A 500 kg test weight for towing carts is a hollow steel box, 1,250 mm long, 650 wide and 520 high. Its two long walls run the full length and stand 620 apart inside; this part closes the box between them, at each end, flush with their ends. A floor and a top, each 20 mm thick, butt against its inner face at the lower and upper edges. It must contribute 38 kg to the total, within 1 kg, and take knocks from forklifts and other weights. With two weights to a train, 480 are needed a year.

Mass decides this part more than strength. The opening is 620 × 520 mm, and 38 kg of steel over that area is 15 mm thick, so a plain S235 plate of that thickness fills both demands; it comes to 37.96 kg. It is also thick enough to shrug off a forklift's tip without a frame behind it.

The plate is laser-cut as a simple rectangle, with no holes or tabs: the two long walls and the floor locate it for welding.

Only the upper and lower edges of the outer face stay open to hands, so only those are rounded, to 0.25 mm. The two upright edges disappear in the corner welds and stay sharp. At 38 kg the plate is too large for a tumbler, so the rounding is done by hand before welding, and the whole weight is coated afterwards.

The part in FreeCAD (millimetres):

```python
"""Weight end. Its outer face is +z."""

import FreeCAD as App
import Part
from FreeCAD import Vector

EDGE_BREAK = 0.25  # radius or chamfer on the cut edges that a hand meets, where a piece is too large to tumble
WEIGHT = (1250, 650, 520)
WEIGHT_WALL = 15
WEIGHT_IN = (WEIGHT[0] - 2 * WEIGHT_WALL, WEIGHT[1] - 2 * WEIGHT_WALL)
broken = True

end = Part.makeBox(WEIGHT_IN[1], WEIGHT[2], WEIGHT_WALL, Vector(-WEIGHT_IN[1] / 2, -WEIGHT[2] / 2, 0))
if broken:
    # the two long top edges, along x
    edges = [
        e for e in end.Edges
        if abs(e.CenterOfMass.z - WEIGHT_WALL) < 1e-4 and abs(abs(e.CenterOfMass.y) - WEIGHT[2] / 2) < 1e-4
    ]
    end = end.makeFillet(EDGE_BREAK, edges)

result = end
Part.show(result)
```
